A row of three square spotlights should crown the roof of a 1:20 toy crawler. They are for looks and don't light up. Datum: on the roof's flat top, midway between the two fixing screws; x across, z up, in mm.
- The screws, 2 × 6 with heads 3.8 across, are driven straight down at x ±6.9. The roof gives them at least 4 mm of depth.
- The flat top reaches x ±19.8, and 6.6 mm forward of the screws.
- The lamps face forward and should stand clear of the roof on short posts, like real ones.
- If the car rolls over, the top may take 5 N from the front.
- It should look like bright metal without paint. 60,000 a year.

The screwdriver sets the spacing. With lamps 8.2 mm wide at a pitch of 13.8, the gaps between them are 5.6 mm, and the screws sit in the middle of these gaps, so their heads and the driver pass between the lamps.

I mould foot, posts and lamps in one piece of silver-coloured ABS, which saves the paint. The foot is 1.9 mm thick, which leaves 4.1 mm of each screw for the roof.

The lamps' middles stand 7.8 mm above the roof. Each post narrows to 2.6 mm. A push of 5 N at a lamp's top, 7.8 mm above the narrowest place, gives 39 N mm and about 23 MPa if one post takes it all, which ABS stands. The lamps are hollow from behind, so their faces don't sink, and the mould opens front to back. Only the two screw holes need slides.

The model, in build123d:

```python
"""Lamp bar."""

import math
from build123d import *

DRAFT = 1  # degrees, on moulded walls
FINE_DRAFT = 0.6  # on ribs, bosses and bores
WALL = 1.3
CLEAR_D = 2.3
ROOF_Z = 110.8
ROOF_T = 1.3
ROOF_PANEL = 0.9
LAMP_Z = 120.8
LAMP_PITCH = 13.8
LAMP_SIZE = (8.2, 6, 5.4)
LAMP_SCREW_X = 6.9
FRONT = Plane.XZ
CUT, BOTH = Mode.SUBTRACT, (-1, 1)


def tan(degrees):
    return math.tan(math.radians(degrees))


def rect(x0, x1, y0, y1):
    return [(x0, y0), (x1, y0), (x1, y1), (x0, y1)]


def sketch(points, inset=0, r=0, z=0):
    """A closed outline through (x, y) or (x, y, corner radius), set in by inset, at the height z."""
    spots, corners = [Vector(p[0], p[1], z) for p in points], []
    turn = math.copysign(1, sum(a.X * b.Y - b.X * a.Y for a, b in zip(spots, spots[1:] + spots[:1])))
    for k, p in enumerate(spots):
        a, b = (spots[k - 1] - p).normalized(), (spots[(k + 1) % len(spots)] - p).normalized()
        half, middle, way = math.acos(max(a.dot(b), -1)) / 2, (a + b).normalized(), math.copysign(1, b.cross(a).Z * turn)
        radius = points[k][2] if len(points[k]) > 2 else r
        radius = radius and max(radius - inset * way, 0.05)
        p += middle * (inset * way / math.sin(half))
        corners.append((p + a * (radius / math.tan(half)), p + middle * (radius / math.sin(half) - radius), p + b * (radius / math.tan(half)), radius))
    edges = []
    for (start, crown, end, radius), after in zip(corners, corners[1:] + corners[:1]):
        if radius:
            edges.append(Edge.make_three_point_arc(start, crown, end))
        edges.append(Edge.make_line(end, after[0]))
    return Wire(edges)


def lofted(sketches, on=Plane.XY):
    return Solid.make_loft([on * s for s in sketches], ruled=True)


def slab(points, z0, z1, draft=DRAFT, r=0, inset=0, on=Plane.XY):
    """An outline extruded from z0 to z1, narrowing by the draft."""
    if not draft:
        return Solid.extrude(Face(on * sketch(points, inset, r, z0)), on.z_dir * (z1 - z0))
    return lofted([sketch(points, inset, r, z0), sketch(points, inset + abs(z1 - z0) * tan(draft), r, z1)], on)


def peg(x, y, d, z0, z1, draft=FINE_DRAFT, on=Plane.XY):
    """A round boss or hole, d across at z0, narrowing by the draft toward z1."""
    high = abs(z1 - z0)
    foot = Plane(on.from_local_coords((x, y, z0)), x_dir=on.x_dir, z_dir=on.z_dir * math.copysign(1, z1 - z0))
    return Solid.make_cone(d / 2, d / 2 - high * tan(draft), high, foot) if draft else Solid.make_cylinder(d / 2, high, foot)


def spun(profile, at=(0, 0), on=Plane.XY):
    """A profile of (radius, height) revolved about the plane's normal."""
    return on * Solid.revolve(Face(Plane.XZ * sketch(profile)), 360, Axis.Z).translate((*at, 0))


def lamp_bar_holes():
    return [peg(way * LAMP_SCREW_X, 0, CLEAR_D, -0.1, 40, 0) for way in BOTH]


(wide, high, deep), z = LAMP_SIZE, LAMP_Z - ROOF_Z - ROOF_T - ROOF_PANEL
with BuildPart() as lamps:
    add([slab(rect(-LAMP_PITCH - 2.6, LAMP_PITCH + 2.6, 0, 1.9), 0, way * 2.3, FINE_DRAFT, 0.7, on=FRONT) for way in BOTH])
    for x in (-LAMP_PITCH, 0, LAMP_PITCH):
        face = rect(x - wide / 2, x + wide / 2, z - high / 2, z + high / 2)
        add([slab(face, 0, way * deep / 2, 2, 1, on=FRONT) for way in BOTH])
        add([slab(face, deep / 2 - 0.1, deep / 2 + 0.7, 50, 1.9, 0.7, FRONT), spun([(0, 1), (1.9, 1), (1.8, 2.4), (1.3, 3), (1.3, z - high / 2 + 0.5), (0, z - high / 2 + 0.5)], (x, 0))])
        add(slab(face, -deep / 2, deep / 2 - 1, DRAFT, 1.6, WALL, FRONT), mode=CUT)
    add(lamp_bar_holes(), mode=CUT)

result = lamps.part
```
